Five air lines enter a therapy unit through one plug. This part receives the plug inside the front wall and passes the air on.

Datum: middle port's axis, on the face that meets the plug; x across, y inward.
- Plug: five noses, 6 mm diameter, 9 long, 14 mm apart. Each has a 1.5 mm O-ring at y = 5.5 on a 4.1 mm groove floor.
- Plug key: 2.2 wide, 6 high, 7 long, at x = 21.
- Two spring arms, 6 high, pass at x = ±33.7 to ±42.2. Their hooks catch at y = 2.5 and reach x = ±43.5.
- Silicone tubes, 3 mm bore, start at y = 12 behind each port.
- Housing: ledge 8 mm below the axes, cover 8 mm above, end stops at least 98.5 mm apart. Slots at x = ±45.8 hold y = 0 to 2.3.
- Air from -80 to +120 kPa.
- 20,000 a year.

O-rings and hooks slide on this part each time the plug goes in, so it is injection moulded in acetal, which is slippery and holds its size.

A flange of 98 x 16 x 2.2 mm fits the housing's slots and gives the hooks 1 mm to catch behind. Five cups stand on it, bored 6.6 mm: the O-ring has 1.25 mm of room for its 1.5 mm cord, a squeeze of 17%. The cups' mouths are flared to lead the rings in. Each cup ends at y = 12 in a 3.8 mm barb, which stretches the 3 mm tube enough to hold it.

At 120 kPa the air presses on 5 x 34.2 mm², so 20.5 N push the cups inward while the hooks pull the flange's ends outward. Two ribs, 86 mm long and 7 mm high, stiffen it against that bending. The windows for key and arms widen by 1 mm a side toward the plug, so that it finds its way in.

CAD program (CadQuery, mm):

```python
"""Hose socket."""

import math
import cadquery as cq

BARB_D, BARB_LENGTH, BARB_BORE = 3.8, 7, 1.6  # for 3 x 6 tube
PORT_PITCH = 14
PORT_X = [PORT_PITCH * (2 - k) for k in range(5)]  # thumb to little finger
PLUG_BAR = (75, 12.6)
CUP_D, CUP_BORE, CUP_DEPTH, CUP_LENGTH = 10, 6.6, 10, 12
FLANGE, FLANGE_THICK, FLANGE_RIB = (98, 16), 2.2, (86, 1.4, 7)
KEY_X, KEY_SIZE = 21, (2.2, 7, 6)  # off the middle: the plug goes in one way only
POST_X = 33.7
ARM_TRAVEL = 2.3
ARM_X = PLUG_BAR[0] / 2 + ARM_TRAVEL
ARM_THICK = 2.4
ARM_WIDTH = 6
ARM_PLAY = 0.3
FUNNEL = 25


def tan(angle):
    return math.tan(math.radians(angle))


def turned(*profile):
    """A solid of revolution about Y from (radius, y) points."""
    return cq.Workplane("XY").polyline(profile).close().revolve(360, (0, 0, 0), (0, 1, 0))


def barb():
    """Hose tail along +Y from its shoulder, with a lead-in and a ridge that strips out of the mould."""
    r = BARB_D / 2
    return turned((0, -0.5), (r + 0.1, -0.5), (r + 0.1, 0.1), (r, 0.5), (r - 0.05, BARB_LENGTH - 2.5), (r + 0.09, BARB_LENGTH - 2.2), (r - 0.15, BARB_LENGTH), (0, BARB_LENGTH))


def block(at, size, z0, z1, draft=0.6, r=0.0):
    """An upright block from z0 to z1 that has its size at z1 and widens toward z0."""
    levels = []
    for z, more in ((z0, abs(z1 - z0) * tan(draft)), (z1, 0)):
        level = cq.Sketch().rect(size[0] + 2 * more, size[1] + 2 * more)
        if r:
            level = level.vertices().fillet(r + more)
        levels.append(level.moved(cq.Location(cq.Vector(at[0], at[1], z))))
    return cq.Workplane("XY").placeSketch(*levels).loft(ruled=True)


def along_y(body):
    """Lay an upright body down so that its Z runs along +Y."""
    return body.rotate((0, 0, 0), (1, 0, 0), -90)


ARM_BOW = (ARM_X + ARM_THICK - POST_X) / 2


def socket_bores():
    end = CUP_LENGTH + BARB_LENGTH
    port = turned((0, 0), (CUP_BORE / 2 + 0.5, 0), (CUP_BORE / 2 + 0.04, 1.2), (CUP_BORE / 2 - 0.04, CUP_DEPTH), (BARB_BORE / 2 + 0.1, CUP_DEPTH), (BARB_BORE / 2, end), (0, end))
    key = block((KEY_X, 0), (KEY_SIZE[0] + 2 * ARM_PLAY, KEY_SIZE[2] + 2 * ARM_PLAY), 0, FLANGE_THICK, FUNNEL)
    windows = [block((s * (POST_X + ARM_BOW), 0), (2 * (ARM_BOW + ARM_PLAY), ARM_WIDTH + 2 * ARM_PLAY), 0, FLANGE_THICK, FUNNEL) for s in (-1, 1)]
    return [*[port.translate((x, 0, 0)) for x in PORT_X], *[along_y(window) for window in (key, *windows)]]


result = along_y(block((0, 0), FLANGE, FLANGE_THICK, 0, -0.6, 1.5))

cup = turned((0, 1), (CUP_D / 2 + 0.15, 1), (CUP_D / 2, CUP_LENGTH), (0, CUP_LENGTH))
tail = barb().translate((0, CUP_LENGTH, 0))
for x in PORT_X:
    result = result.union(cup.translate((x, 0, 0))).union(tail.translate((x, 0, 0)))

for s in (-1, 1):
    result = result.union(along_y(block((0, s * (FLANGE[1] / 2 - 0.9)), FLANGE_RIB[:2], 1, FLANGE_THICK + FLANGE_RIB[2])))

for bore in socket_bores():
    result = result.cut(bore)
```
